The guard of a 350 mm cut-off blade is made in two halves that meet in the blade's plane. This half is on the open side, where the blade is changed. Positions are from the blade's centre.

- It joins the other half along a rim of 188 mm outside radius, permanently.
- Cover at least 170 degrees of the blade's rim, over the top.
- The blade bolt's head stands out 3 mm through this side, with its 27 mm washer just inside, and a socket must reach the bolt at any guard angle.
- To come off, blade and flanges first shift sideways and then drop out below. They need 15 mm of free depth from the blade's plane.
- A water nozzle screws into an M6 clinch nut with an 8.7 mm shank, 94 forward and 41 up.
- Wet grit strikes the inside all day.
- 2,000 a year.

The shape is a shallow half dish, which can be drawn from sheet in one piece; a rim rolled and welded to a flat side would add a second seam, round the corner. The seam between the halves remains, and it lies in the blade's plane, where the grit strikes hardest, so it must be welded through the full 1.5 mm. DC01 steel, 1.5 mm thick, draws well. The outer edge has an 8 mm radius, more than four thicknesses inside, so the sheet is not torn. After drawing it is trimmed and pierced, then welded to its partner and powder coated.

It is 18 mm deep, which leaves 16.5 mm inside for the 15 mm that the flanges need. The blade's rim has 11.5 mm of air.

The lower edge runs close to the blade's centre line and covers about 190 degrees. In the middle it rises in a round notch that stays about 23 mm from the centre. The washer's radius is 13.5 mm, so a socket fits however the guard is turned.

The nozzle's hole is 8.7 mm, and its clinch nut fills it. It is the only hole, because an open one would let wet grit out at the side.

The part in CadQuery (millimetres):

```python
"""Near guard half."""

import cadquery as cq

ARM_Y = 160
BLADE_Y = 140
GUARD_R = 188
GUARD_T = 1.5
GUARD_EDGE = 8
ROOT_GAP = 0.14
RUBBER_T = 2
GUARD_HALF = ARM_Y - RUBBER_T - BLADE_Y
NOZZLE = (-94, 41)


def outline(corners):
    """A polygon of (x, y, radius) corners, anticlockwise."""
    points = [c[:2] for c in corners]
    sketch = cq.Sketch().polygon(points + points[:1])
    for corner in corners:
        if corner[2:]:
            x, y, radius = corner
            sketch = sketch.reset().vertices(cq.selectors.NearestToPointSelector((x, y, 0))).fillet(radius)
    return sketch.reset()


NEAR_GUARD_EDGE = [(-215, 4), (-128, -24, 80), (-88, -14, 80), (3, 30, 40), (60, -16, 30), (215, -33)]
SKY = [(215, 215), (-215, 215)]


def guard_form(inset=0):
    return (
        cq.Workplane("XY", origin=(0, 0, ROOT_GAP / 2))
        .circle(GUARD_R - inset)
        .extrude(GUARD_HALF - inset - ROOT_GAP / 2)
        .faces(">Z")
        .edges()
        .fillet(GUARD_EDGE - inset)
    )


def nozzle_hole():
    return (
        cq.Workplane("XY")
        .moveTo(*NOZZLE)
        .circle(8.7 / 2)
        .extrude(GUARD_HALF)
    )


result = (
    guard_form()
    .cut(guard_form(GUARD_T))
    .intersect(cq.Workplane("XY").placeSketch(outline(NEAR_GUARD_EDGE + SKY)).extrude(GUARD_HALF))
    .cut(nozzle_hole())
)
```
